Two million a year are needed of the piece that sits in a rack rail's square hole (9.5 mm, 9.2 to 9.89, in 1.2 to 2.2 mm sheet, 16 mm free behind) and carries equipment; it goes in and out by hand from the front, many times, and must not conduct. Measured from its axis, a 3.5 mm washer on the rail has a 6.4 bore, a vertical channel 2.6 deep from 4.7 on one side to 1.3 on the other, closed to 5.5 by ribs, a pocket 9.6 high from 3.6 to 6.6, and two prongs, 3.7 above and below, that reach 2.8 into the hole between 1.3 and 3.6. An ear up to 3 mm thick puts 200 N across the piece at worst, or pulls it with 470 N if the unit is deep, and is held by an M6 x 1 nut with a 20.3 mm deep bore.

Holding by hand in a varying hole calls for a spring, and 200 N for a strong resin, so the stud is one moulding in PA6-GF30. It parts in the plane of the spring: loop, lip and latch draw straight, and each half forms half the thread.

The body is 9 mm high for the 9.2 hole. A lip hooks 1.5 mm behind one edge, and a sloping shoulder 0.9 mm deep snaps behind the other. Between them a U-shaped strip, 1.3 to 1.5 mm thick, fits a long spring into 13.6 mm behind the rail. The latch clears the prongs; its tab lies in the pocket.

Two ledges, 12 mm over both, stop the stud going through. With the ear's front 5 mm from the 6 mm shank's root, 200 N gives about 50 MPa there. A 470 N pull on the offset lip bends the shank too far, so deep units need rear support. The 15.5 mm thread ends inside the nut's bore.

The model, in CadQuery:

```python
"""Stud, drawn upright: the shank's axis is z, z = 0 lies under the bend of the spring, x points to the latch and y is vertical in the rack.

The result is then turned 25 degrees about y, so its shank leans toward -x.
"""

import cadquery as cq
from math import ceil, cos, radians, sin, tan

DRAFT, CORNER_R = 0.6, 0.2
THREAD_D, PITCH = 6, 1  # ISO metric M6 x 1, for the slots in equipment ears
RAIL_MAX = 2.2
RAIL_PLAY = 0.2
BODY_W = 9  # enters the EIA-310 square hole of 9.5 (9.2 to 9.89)
BACK_X, FRONT_X = -4.6, 1.2  # the back lies against the hole's edge and centres the shank within 0.35
LEDGE_Z, LEDGE_T, LEDGE_R = 16, 1.3, 0.3
LEDGE_SPAN = 12
SEAT_Z = LEDGE_Z + LEDGE_T
LIP_X, LIP_Z, LIP_R = -6.1, LEDGE_Z - RAIL_MAX - RAIL_PLAY, 0.3
ROOT_L, ROOT_R = 4, 1  # plain root up to the thread; its fillet stands on the ledges' front face
THREAD_L, THREAD_FLATS, TIP_CHAMFER = 15.5, 4.7, 0.6
CREST_D, STUD_PITCH_D, STUD_GROOVE_D = 5.9, 5.25, 4.8  # moulded to M6 6g, its flats toward the ledges
THREAD_Z = SEAT_Z + ROOT_L
TIP_Z = THREAD_Z + THREAD_L
RIB_X, RIB_Z, RIB_R = 1.9, (13.1, 17.4), 2  # the shank runs on down the body as a flattened rib
STRIP_W = 5.8
FLARE_Z = (7, 12.4)  # here the fixed leg widens from the strip to the body
BEND_OUTSIDE, BEND_INSIDE = (-1.7, 3.3, 3.3), (-1.7, 3.5, 2)  # centre x, z and radius: thickest at the foot
BACK_LEAN, BELLY_LEAN, LEG_LEAN, LATCH_LEAN = 5, 6, 11, 25
BACK_L, BELLY_L, LEG_L = 6, 7.7, 6.3  # the straight runs from the bend
HEAD_X, HEAD_Z, HEAD_R, HEAD_BLEND = 5, 12.6, 1.8, 2.4  # round foot of the latch's wide head
HEAD_FROM, HEAD_ARC = 145, 100
HEEL, HEEL_R = [(LIP_X, 10.7), (LIP_X, LIP_Z), (BACK_X, LIP_Z)], (4, 4, CORNER_R, LIP_R)
BELLY, BELLY_R = (FRONT_X, 12.9), (0.6, 3)
LATCH, LATCH_R = [(3.4, 11.1), (3.9, 12.2), (4.4, 12.8), (4.7, 16)], (3, 1.4, 1.4, 1, 1.4)
TAB = [(5.7, 16.7), (6.7, 16.5), (6.5, 15.7), (5.6, 15.8)]
SHOULDER = [(5.4, 13.2), (6.3, 12.4)]
RAMP, RAMP_R = (4.9, 10.7), 2
STUD_FRAME = cq.Location((0, 0, 0), (0, 1, 0), -LATCH_LEAN)  # the stud's own axes lean with its free leg


def on_bend(arc, angle, run=0):
    """A point (x, z) on the spring's bend, carried on by run along its tangent."""
    (x, z, radius), c, s = arc, cos(radians(angle)), sin(radians(angle))
    return (x + radius * c - run * s, z + radius * s + run * c)


def rounded(path, points, radii):
    """Carry a path on from the first point to the last, each corner between them rounded."""
    corners = [cq.Vector(*point) for point in points]
    for before, corner, after, radius in zip(corners, corners[1:], corners[2:], radii):
        back, on = (before - corner).normalized(), (after - corner).normalized()
        setback = radius / tan(back.getAngle(on) / 2)
        start, end = corner + back * setback, corner + on * setback
        path = path.lineTo(start.x, start.y).tangentArcPoint((end.x, end.y), relative=False)
    return path.lineTo(*points[-1])


def drafted(profile, length):
    """A closed profile on XZ, extruded toward -y with sharp corners and the draft on its sides."""
    foot = profile.val()
    end = foot.offset2D(-length * tan(radians(DRAFT)), "intersection")[0].moved(cq.Location((0, -length, 0)))
    return cq.Workplane(obj=cq.Solid.makeLoft([foot, end]))


def thread_groove(floor_d, pitch_d, brim_d):
    """One turn of a 60 degree groove, half a pitch wide at its pitch diameter."""
    floor, brim = (PITCH / 4 + side * abs(d - pitch_d) / 2 * tan(radians(30)) for side, d in ((-1, floor_d), (1, brim_d)))
    turn = cq.Wire.makeHelix(PITCH, PITCH, pitch_d / 2)
    return (
        cq.Workplane("XZ")
        .polyline([(floor_d / 2, -floor), (brim_d / 2, -brim), (brim_d / 2, brim), (floor_d / 2, floor)])
        .close()
        .sweep(turn, isFrenet=True)
        .val()
    )


inner, outer = BEND_INSIDE, BEND_OUTSIDE
back, belly, leg, top = 180 + BACK_LEAN, 180 - BELLY_LEAN, -LEG_LEAN, SEAT_Z - LEDGE_R
r, crest, flat, body, strip = THREAD_D / 2, CREST_D / 2, THREAD_FLATS / 2, BODY_W / 2, STRIP_W / 2
groove = thread_groove(STUD_GROOVE_D, STUD_PITCH_D, THREAD_D + 0.05)

rib = rounded(
    cq.Workplane("XZ").moveTo(BACK_X, RIB_Z[0]),
    [(BACK_X, RIB_Z[0]), (RIB_X, RIB_Z[0]), (RIB_X, RIB_Z[1])],
    (RIB_R,),
)
rib = rib.lineTo(RIB_X + r, RIB_Z[1] + r).lineTo(RIB_X + r, TIP_Z).lineTo(BACK_X, TIP_Z).close()
core = (
    cq.Workplane("XZ")
    .polyline([(0, 0), (r, 0), (r, THREAD_Z - CORNER_R), (crest, THREAD_Z), (crest, TIP_Z - TIP_CHAMFER),
               (crest - TIP_CHAMFER, TIP_Z), (0, TIP_Z)])
    .close()
    .revolve(360, (0, 0, 0), (0, 1, 0))
)
thread = cq.Workplane().newObject(
    [groove.moved(cq.Location((0, 0, THREAD_Z + k * PITCH))) for k in range(ceil(THREAD_L / PITCH))]
)
flats = (  # flats on the thread
    cq.Workplane("YZ", origin=(-r, 0, 0))
    .polyline([(flat, THREAD_Z), (flat + 1, THREAD_Z - 1), (flat + 1, TIP_Z), (flat, TIP_Z)])
    .close()
    .extrude(2 * r)
)
shank = (
    drafted(rib, body)
    .mirror("XZ", union=True)
    .intersect(core)
    .cut(thread)
    .cut(flats)
    .cut(flats.mirror("XZ"))
)

# the spring is narrower than the body and the latch
flare = (
    cq.Workplane("YZ")
    .moveTo(strip, FLARE_Z[0])
    .spline([(body, FLARE_Z[1])], tangents=[(0, 1), (0.1, 1)], includeCurrent=True)
    .lineTo(body + 1, FLARE_Z[1])
    .lineTo(body + 1, -1)
    .lineTo(strip, -1)
    .close()
    .extrude(LIP_X - 1)
)
blend = (
    cq.Workplane(cq.Plane(cq.Location((HEAD_X, 0, HEAD_Z), (0, 1, 0), HEAD_FROM)))
    .moveTo(LEDGE_Z, strip)
    .lineTo(HEAD_R + HEAD_BLEND, strip)
    .tangentArcPoint((HEAD_R, body), relative=False)
    .lineTo(HEAD_R, body + 1)
    .lineTo(LEDGE_Z, body + 1)
    .close()
    .revolve(HEAD_ARC, (0, 0, 0), (0, -1, 0))
)
waist = flare.union(blend).mirror("XZ", union=True)

# lip, body, spring and latch
profile = rounded(
    cq.Workplane("XZ").moveTo(*on_bend(outer, back)),
    [on_bend(outer, back), on_bend(outer, back, -BACK_L), *HEEL, (BACK_X, top)],
    HEEL_R,
).lineTo(FRONT_X, top)
profile = rounded(
    profile, [(FRONT_X, top), BELLY, on_bend(inner, belly, -BELLY_L), on_bend(inner, belly)], BELLY_R
).threePointArc(on_bend(inner, 270), on_bend(inner, leg))
profile = rounded(profile, [on_bend(inner, leg), on_bend(inner, leg, LEG_L), *LATCH, TAB[0]], LATCH_R)
for point in TAB[1:] + SHOULDER:
    profile = profile.lineTo(*point)
profile = rounded(
    profile, [SHOULDER[1], RAMP, on_bend(outer, leg, LEG_L), on_bend(outer, leg)], (RAMP_R, RAMP_R)
).threePointArc(on_bend(outer, 270), on_bend(outer, back)).close()

ledges = rounded(
    cq.Workplane("XZ").moveTo(BACK_X, LEDGE_Z),
    [(BACK_X, LEDGE_Z), (BACK_X, SEAT_Z), (FRONT_X, SEAT_Z), (FRONT_X, LEDGE_Z)],
    (LEDGE_R, LEDGE_R),
).close()

stud = (
    drafted(profile, body)
    .union(drafted(ledges, LEDGE_SPAN / 2))
    .edges(cq.selectors.NearestToPointSelector(((BACK_X + FRONT_X) / 2, -body, LEDGE_Z)))
    .fillet(LEDGE_R)
    .mirror("XZ", union=True)
    .cut(waist)
    .union(shank)
    .edges(cq.selectors.BoxSelector((-r, -r, SEAT_Z - 0.1), (0, r, SEAT_Z + 0.1)))
    .fillet(ROOT_R)  # root of the shank
)

result = cq.Workplane(obj=stud.val().moved(STUD_FRAME))
```
